The hub joins an encoder's glass disc to the end of a motor shaft and carries the encoder's two bearings. Count z from the shaft's last shoulder, whose flat face is 14 across.

Beyond the shoulder the shaft has a spigot, 8.98 across and 6.5 long, with an M4 thread 11 deep in its end. The bearings are 12 x 21 x 5 with a 2 mm spacer between them, so their inner rings fill z 0 to 12. They must be clamped, and the whole should come off with one screw.

The disc is 42 across, 1 thick, with a 14.2 bore. Its underside belongs at z 15.5, and it is centred under a microscope before the glue sets. The still frame round the neck ends at z 13.3 with a 19 bore. A circuit board's parts begin 0.35 above the disc.

2000 rpm, dry. 10,000 a year.

Everything here is round and must run true, so the hub is turned from bar and its journal ground. Stainless 303 cuts cleanly and needs no plating near the optics.

The 12.01 mm journal is ground 0.002 to 0.010 mm over the bearings' nominal bore. It starts at z 0.5, short of the shaft's shoulder. The screw therefore pulls the 14.5 mm neck onto the inner rings and clamps rings and spacer against the shaft. A gap of 0.2 mm would be too small to be sure of it: the two P5 bearings may each be 0.08 mm narrow and the journal, at ISO 2768-m, 0.2 mm too long, so at worst the hub would meet the shoulder 0.16 mm before it reached the rings. The gap of 0.5 mm leaves 0.14 mm at worst.

A 9 mm bore fits the spigot and ends 1 mm past it. With only 0.5 mm there, the hub could stop on the spigot's end instead: the narrow bearings take 0.16 mm, and spigot, bore and journal may each be 0.2 mm out, 0.76 mm in all. The screw's head sits at z 10 in an 8 mm counterbore, so an M4 x 12 reaches 8.5 mm into the shaft and its head stays below the disc.

The flange is 24 mm across and 1.5 mm thick, 0.7 mm clear of the frame, and gives the disc a wide glued seat. The 14 mm pilot leaves 0.2 mm of play in the disc's bore for centring. It ends flush with the glass, clear of the board.

The model, in OpenSCAD:

```openscad
// Disc hub. It ends short of the shaft's shoulder, so that its screw clamps the inner rings too.

$fn = 96;
eps = 0.01;

BEARING_FIT = 0.01;
CLEAR_M4 = 4.5;  // clearance hole for M4, ISO 273 medium
TANG_D = 9;
TANG_L = 6.5;
ENCODER_BEARING = [12, 21, 5];
ENCODER_SPACER = [12.2, 14.5, 2];
HUB_GAP = 0.5;  // the gap allows for narrow bearings and a long journal
HUB_NECK = 2;
HUB_FLANGE = [24, 1.5];
HUB_PILOT = 14;
HUB_SCREW_SEAT = [8, 10];  // diameter, z
DISC_T = 1;
FRAME_LIP_Z = 2 * ENCODER_BEARING[2] + ENCODER_SPACER[2];
DISC_Z = FRAME_LIP_Z + HUB_NECK + HUB_FLANGE[1];

HUB_JOURNAL = ENCODER_BEARING[0] + BEARING_FIT;
HUB_TOP = DISC_Z + DISC_T;

// Half section as (radius, z) points, from the front end around the outside and back down the bore
HUB_FRONT = [
    [HUB_JOURNAL / 2 - 0.3, HUB_GAP],
    [HUB_JOURNAL / 2, HUB_GAP + 0.6],
    [HUB_JOURNAL / 2, FRAME_LIP_Z],
    [ENCODER_SPACER[1] / 2, FRAME_LIP_Z],
    [ENCODER_SPACER[1] / 2, FRAME_LIP_Z + HUB_NECK],
    [HUB_FLANGE[0] / 2, FRAME_LIP_Z + HUB_NECK]
];
HUB_REAR = [
    [HUB_FLANGE[0] / 2, DISC_Z],
    [HUB_PILOT / 2, DISC_Z],
    [HUB_PILOT / 2, HUB_TOP - 0.3],
    [HUB_PILOT / 2 - 0.3, HUB_TOP]
];
HUB_BORE = [
    [CLEAR_M4 / 2, HUB_TOP],
    [CLEAR_M4 / 2, TANG_L + 1],  // stays clear of the spigot's end
    [TANG_D / 2, TANG_L + 1],
    [TANG_D / 2, HUB_GAP + 0.3],
    [TANG_D / 2 + 0.3, HUB_GAP]
];

module hub() {
    difference() {
        rotate_extrude()
            polygon(concat(HUB_FRONT, HUB_REAR, HUB_BORE));
        translate([0, 0, HUB_SCREW_SEAT[1]])
            cylinder(d = HUB_SCREW_SEAT[0], h = HUB_TOP - HUB_SCREW_SEAT[1] + eps);
    }
}

hub();
```
